Carrier for the front castors of a 90 kg (loaded) indoor robot.

- Datum: midway between the castor axes; x sideways, y rearward. Underside 70 mm above the floor.
- Two bought castors at x ±118, top plates 60 x 60 mm, holes 48 x 48 for M6, fixed from below; their sheet is 2 mm thick. The wheels trail 23 mm behind the swivel axes and can turn any way.
- A sill roller at (0, -60), top plate 60 x 44, holes 48 x 32 for M6; its axle lies 47 mm below the carrier's underside.
- Two supporting blocks, 20 x 60 mm, at x ±52. M5 screws come up through them at y ±22, and 5 mm slotted spring pins stand 5 mm out at y ±9.
- Battery rails rest on top, with M5 screws at (±97.5, 0).
- The robot's shell is a drum of 249 mm inside radius, centred at (0, 156).
- Worst load: 300 N up on one castor, or 300 N on the roller when it meets a sill.
- One per robot, 2,000 a year.

Everything bolts to one level, so a flat T does the job: S235, laser-cut, tapped in a jig and zinc-plated.

The bar is 304 x 68 mm, which leaves 4 mm around each castor's top plate. A nose 68 mm wide reaches 86 mm ahead of the castors' axes and carries the roller; it stays more than 5 mm inside the shell.

The castors overhang the blocks by 66 mm, and a wheel that has swivelled outward adds its 23 mm of trail. One at 300 N gives 300 x 89 = 26,700 N mm. On the line of block holes 47.6 mm of width remains, so the stress is 26,700 / (47.6 x 6.35² / 6) = 83 MPa, about a third of yield. Straight up, the roller's 300 N gives only 17 MPa at the nose's root. A sill also pushes it back, at worst with all 300 N, 50 mm below the middle of the plate's thickness. On the line of the rear roller holes 56 mm of width remains, so that gives 15,000 / (56 x 6.35² / 6) = 40 MPa, under a fifth of yield.

The 6.35 mm thickness also gives the M6 castor screws 6 mm of thread, so no nuts stand up under the battery rails. The pins get 5.2 mm holes. A 5 mm spring pin measures 5.4 to 5.6 mm before it is driven, and its free end stays wider than the block's bore, so the plate is tapped down over the pins' chamfers before it is screwed down.

CAD program (FreeCAD, mm):

```python
"""Front castor plate."""

import FreeCAD as App
import Part
from FreeCAD import Vector

SIDES = (1, -1)  # the robot's left, then its right
FRONT_CASTOR = (118, -156)
CASTOR_TOP = 60
CASTOR_HOLES = 48
ROLLER_Y = -216
ROLLER_HOLES = 32
BLOCK_IN = 66
BLOCK_HOLES = 44
BLOCK_PINS = 18
THICK_PLATE = 6.35
LOCATING_PLAY = 0.2
RAIL_Y = 12
RAIL_HOLES = (195, 336)
SPRING_PIN_D = 5


def holes(diameter, spots):
    """Cylinders for round holes through the plate."""
    return [Part.makeCylinder(diameter / 2, THICK_PLATE + 2, Vector(x, y, -1)) for x, y in spots]


def corners_of(across, along, centre=(0, 0)):
    return [(centre[0] + s * across / 2, centre[1] + t * along / 2) for s in SIDES for t in SIDES]


RAIL_SCREWS = corners_of(*RAIL_HOLES, (0, RAIL_Y))


def castor_plate(castor_x, castor_y, nose, ahead=0):
    """Carries a pair of castors and one end of the battery rails; nose adds the roller's seat, and ahead moves the blocks forward of the castors."""
    roller, blocks = (0, ROLLER_Y - castor_y), 2 * (castor_x - BLOCK_IN)
    width, depth = 2 * castor_x + CASTOR_TOP + 8, CASTOR_TOP + 8 + ahead
    plate = Part.makeBox(width, depth, THICK_PLATE, Vector(-width / 2, -ahead / 2 - depth / 2, 0))
    if nose:
        width, depth = CASTOR_TOP + 8, ROLLER_HOLES / 2 + 10 - roller[1]
        seat = Part.makeBox(width, depth, THICK_PLATE, Vector(-width / 2, -depth, 0))
        plate = plate.fuse(seat).removeSplitter()
    upright = [e for e in plate.Edges if e.BoundBox.ZLength > THICK_PLATE / 2]
    plate = plate.makeFillet(8, upright)

    castors = [spot for s in SIDES for spot in corners_of(CASTOR_HOLES, CASTOR_HOLES, (s * castor_x, 0))] + nose * corners_of(CASTOR_HOLES, ROLLER_HOLES, roller)
    rails = [(x, y - castor_y) for x, y in RAIL_SCREWS if y * castor_y > 0]
    bolts, pins = (corners_of(blocks, pitch, (0, -ahead)) for pitch in (BLOCK_HOLES, BLOCK_PINS))
    return plate.cut(holes(6, castors) + holes(5, bolts + rails) + holes(SPRING_PIN_D + LOCATING_PLAY, pins))


result = castor_plate(*FRONT_CASTOR, nose=True)
Part.show(result)
```
